On the underside of a robot vacuum, a side brush sweeps dirt from skirting boards to the suction mouth, turning at up to 330 rpm with 0.06 N m at most. The arms belong on a rigid nylon hub with a flange of 11 mm radius from 4.5 to 6.5 mm above the floor and a neck of 6.3 mm radius above it; the hub's underside must stay free for a screw. Seen from the brush axis, the line of the robot's side at its widest is 73 mm to the right, the mouth's nearest corner 76 mm away, behind and to the left, and the caster's shell comes within 83 mm; the robot's underside is 9.5 mm above the floor, but the guard round the mouth, which begins 60 mm behind the axis, comes down to 3 mm. The arms meet chair legs, cables and hair, and we build 1,000,000 robots a year.

A reach of 77 mm passes the robot's side by 4 mm, just gets to the mouth's corner and still misses the caster by about 6 mm. There are five arms, each 3 mm wide. They fall from the hub to the floor and thin from 2.8 mm at the root to 1.4 mm at the tip, which spreads the bend along them; caught at the tip, they still bend more in their inner half than in the outer. Where they pass under the guard's lower edge, 64 mm out, their top is 2.1 mm above the floor, so they clear it by 0.9 mm. At full torque a single caught tip pulls with only 0.06 / 0.077 = 0.8 N.

The arms have to give way to legs and cables and spring back, so I choose TPE, in a grade made to bond to nylon: ordinary grades don't, and the round flange gives no other grip. They are moulded straight over the hub. A ring wraps the flange's rim and covers its top 1.5 mm thick, so the arms can't drop off downward, and the bond carries the torque. Solid arms give hair less to tangle in than bristle tufts, and the whole brush needs no assembly step.

CAD program (FreeCAD, mm):

```python
"""Brush arms."""

import FreeCAD as App
import Part
from FreeCAD import Vector

BRUSH_R = 77
BRUSH_ARMS = 5


def poly(*corners, y=0):
    points = [Vector(x, y, z) for x, z in corners]
    return Part.Face(Part.makePolygon(points + points[:1]))


def revolved(profile):
    """A profile of (radius, height) turned about the upright axis through the origin."""
    return poly(*profile).revolve(Vector(0, 0, 0), Vector(0, 0, 1), 360)


BRUSH_HUB = (4.5, 8)

low, high = BRUSH_HUB
arm = poly((12.5, low), (30, 2), (BRUSH_R, 0), (BRUSH_R, 1.4), (30, 4), (12.5, low + 2.8), y=-1.5).extrude(Vector(0, 3, 0))
hub = revolved([(11, low), (14, low), (14, low + 2.6), (12.5, high), (6.3, high), (6.3, low + 2), (11, low + 2)])
arms = []
for k in range(BRUSH_ARMS):
    arms.append(arm.rotated(Vector(0, 0, 0), Vector(0, 0, 1), 360 / BRUSH_ARMS * k))

result = hub.multiFuse(arms).removeSplitter()
Part.show(result)
```
